Right side wall of a self-driving cart's frame, between the electronics bay and the wheels. Datum: x from the cart's rear, y outward from its centreline, z from the floor.
- Cross walls, 286 wide, are welded between the sides, x 187 to 1,110. So are two floors, their undersides at z 52, x 255 to 445 and 746 to 936.
- Rear hub at x 381, z 127: spigot 82, four M8 on a 102 circle. Wheel load up to 1.2 kN at y 205.
- Front axle's end plate, 140 x 120, at x 825, z 127, moves 6 up and down.
- At z 306: M8 posts at x 330 and 930, y 172; M6 bumper hangers at x 330, 603, 880, y 274; M4 cover screws at the same x, y 248, and at x 214, y 180.
- Pad props, 4.8 screws (x, z): 580, 118; 250, 190; 980, 222. The last two have a 7 mm lead bush 10 higher.
- 60 mm fan with filter mat at 603, 255; 12 mm grommets at 660, 270; 277, 268; 277, 286.
- Wheel spray stays out.
- 10 a year.

One bent sheet can be both wall and outriggers. I laser it from 3 mm S235, which welds to the cross walls, and fold the top outward at z 306. The flange is trimmed to y 200, with three tabs reaching y 289 for the hangers, so these need no brackets of their own.

The rear wheel's load acts 59 mm outside the wall: 1.2 kN × 59 mm = 71 N m. The hub's screws stand 72 mm apart in height, so each takes about 0.5 kN.

The front window is 148 x 138. That leaves 9 mm above and below the end plate, for 6 mm of movement, and 4 mm at each end. A foam flap on the axle covers the gap.

Every other opening in the wall is filled by what passes it: hub spigot, fan with its filter mat, grommets and lead bushes. That keeps spray out without extra covers. Fan and cover screws get pressed-in nuts, because 3 mm is thin for a thread. The lower edge slopes up toward both ends.

The model, in FreeCAD:

```python
"""Chassis side right. Here y runs to the cart's left, so the finished part lies at negative y."""

import math
import FreeCAD as App
import Part
from FreeCAD import Vector

SIDES = (1, -1)  # left, right
CLEAR = {3: 3.4, 4: 4.5, 5: 5.5, 6: 6.6, 8: 9}  # clearance holes
CLINCH = {4: (5.4, 7.9), 5: (6.4, 8.7)}  # self-clinching nuts: hole, body
WHEEL_R = 127
REAR_AXLE = 381
FRONT_AXLE = 825
SPIGOT_D = 82
HUB_PCD = 102
WEB_X = 62
CRADLE_T = 8
BUSH_FLANGE = 3
SHIM_T = 1
WALL_Y = 146
WALL_T = 3
CHASSIS_TOP = 306
FLOOR_Z = 52
FLOOR_L = 190
TAIL_X = 187
NOSE_X = 1110
BULKHEAD_T = 5
REAR_BULKHEAD_X = 440
BULKHEAD_GAP = WEB_X + CRADLE_T + BUSH_FLANGE + SHIM_T + 0.2  # from the front axle
BAY_X = (REAR_BULKHEAD_X + BULKHEAD_T, FRONT_AXLE - BULKHEAD_GAP - BULKHEAD_T)  # the battery's bay, open below
POSTS = [(x, side * 172) for x in (330, 930) for side in SIDES]
FAN_AT = (603, 255)
FAN_HOLES = 50
FAN_LEAD = (660, 270)
GROMMET_D = 12
AXLE_WINDOW = (148, 138)
REAR_COVER_SCREWS = [(214, side * 180) for side in SIDES]
SCANNERS = [(1042, 236), (227, -236)]
SCANNER_LEAD = 50
SCANNER_LEADS_Z = (268, 286)
OUTRIGGERS = (330, 603, 880)
OUTRIGGER_Y = 274
HANGERS, TOP_COVER_SCREWS = ([(x, side * y) for x in OUTRIGGERS for side in SIDES] for y in (OUTRIGGER_Y, 248))
SIDE_PROP_AT, FLANK_PROPS = (580, 118), [(250, 190), (980, 222)]
PAD_LEAD = 10
LEAD_BUSH_HOLE = 7.5


def outline(points, place):
    """A polygon; a point's third number rounds that corner. place turns its two coordinates into a Vector."""
    corners = [place(p[0], p[1]) for p in points]
    bends = []  # each corner's start, middle and end
    for i, p in enumerate(points):
        corner = corners[i]
        r = p[2] if len(p) > 2 else 0
        if not r:
            bends.append((corner, None, corner))
            continue
        a = (corners[i - 1] - corner).normalize()
        b = (corners[(i + 1) % len(corners)] - corner).normalize()
        half = a.getAngle(b) / 2
        start = corner + a * (r / math.tan(half))
        end = corner + b * (r / math.tan(half))
        middle = corner + (a + b).normalize() * (r / math.sin(half) - r)
        bends.append((start, middle, end))
    edges = []
    for i, (start, middle, end) in enumerate(bends):
        edges.append(Part.LineSegment(bends[i - 1][2], start).toShape())
        if middle is not None:
            edges.append(Part.Arc(start, middle, end).toShape())
    return Part.Face(Part.Wire(edges))


def oblong(x0, x1, y0, y1, r=0):
    return [(x0, y0, r), (x1, y0, r), (x1, y1, r), (x0, y1, r)]


def upright(points, z0, z1):
    """From an outline in x, y."""
    return outline(points, lambda x, y: Vector(x, y, z0)).extrude(Vector(0, 0, z1 - z0))


def across(points, y0, y1):
    """From an outline in x, z."""
    return outline(points, lambda x, z: Vector(x, y0, z)).extrude(Vector(0, y1 - y0, 0))


def along(points, x0, x1):
    """From an outline in y, z."""
    return outline(points, lambda y, z: Vector(x0, y, z)).extrude(Vector(x1 - x0, 0, 0))


def rods(places, way, d, length):
    return [Part.makeCylinder(d / 2, length, Vector(*p), Vector(*way)) for p in places]


def ring_of(d, count, first=45):
    return [(d / 2 * math.cos(math.radians(first + k * 360 / count)), d / 2 * math.sin(math.radians(first + k * 360 / count))) for k in range(count)]


def centred(middle, size, r=6):
    return oblong(middle[0] - size[0] / 2, middle[0] + size[0] / 2, middle[1] - size[1] / 2, middle[1] + size[1] / 2, r)


INNER_Y = WALL_Y - WALL_T
SCANNER_LEADS = [[(x - side * SCANNER_LEAD, z) for z in SCANNER_LEADS_Z] for (x, _), side in zip(SCANNERS, SIDES)]
FAN_SCREWS = [(FAN_AT[0] + side * FAN_HOLES / 2, FAN_AT[1] + side * FAN_HOLES / 2) for side in SIDES]


def chassis_side(leads):
    """Drawn at positive y, and mirrored below. Whatever passes it fills its hole, except the front axle, whose foam flap covers the gap: this keeps the wheels' spray out of the bay."""
    tabs = [p for x in OUTRIGGERS for p in ((x - 45, 200, 8), (x - 25, OUTRIGGER_Y + 15, 8), (x + 25, OUTRIGGER_Y + 15, 8), (x + 45, 200, 8))]
    section = [
        (INNER_Y, FLOOR_Z),
        (INNER_Y, CHASSIS_TOP, 3 + WALL_T),
        (OUTRIGGER_Y + 15, CHASSIS_TOP),
        (OUTRIGGER_Y + 15, CHASSIS_TOP - WALL_T),
        (WALL_Y, CHASSIS_TOP - WALL_T, 3),
        (WALL_Y, FLOOR_Z),
    ]
    part = along(section, TAIL_X, NOSE_X)
    part = part.common(across([(BAY_X[0] - FLOOR_L, FLOOR_Z), (BAY_X[1] + FLOOR_L, FLOOR_Z), (NOSE_X, 165), (NOSE_X, 320), (TAIL_X, 320), (TAIL_X, 165)], 0, 400))
    part = part.common(upright([(TAIL_X, 100), (TAIL_X, 200, 8), *tabs, (NOSE_X, 200, 25), (NOSE_X, 100)], 0, 320))

    cuts = [across(centred((FRONT_AXLE, WHEEL_R), AXLE_WINDOW, r=3), INNER_Y, WALL_Y)]

    def wall(places, d):
        cuts.extend(rods([(x, INNER_Y, z) for x, z in places], (0, 1, 0), d, WALL_T))

    wall([(REAR_AXLE, WHEEL_R)], SPIGOT_D + 0.3)
    wall([(REAR_AXLE + x, WHEEL_R + z) for x, z in ring_of(HUB_PCD, 4)], CLEAR[8])
    wall([SIDE_PROP_AT, *FLANK_PROPS], CLEAR[5])
    wall([(x, z + PAD_LEAD) for x, z in FLANK_PROPS], LEAD_BUSH_HOLE)
    wall([FAN_AT], 56)
    wall(FAN_SCREWS, CLINCH[4][0])
    wall([FAN_LEAD, *leads], GROMMET_D)
    for places, d in ((POSTS, CLEAR[8]), (HANGERS, CLEAR[6]), (TOP_COVER_SCREWS + REAR_COVER_SCREWS, CLINCH[4][0])):
        cuts.extend(rods([(x, y, CHASSIS_TOP) for x, y in places if y > 0], (0, 0, -1), d, WALL_T))
    return part.cut(cuts).removeSplitter()


shape = chassis_side(SCANNER_LEADS[1])

result = shape.mirror(Vector(0, 0, 0), Vector(0, 1, 0))
Part.show(result)
```
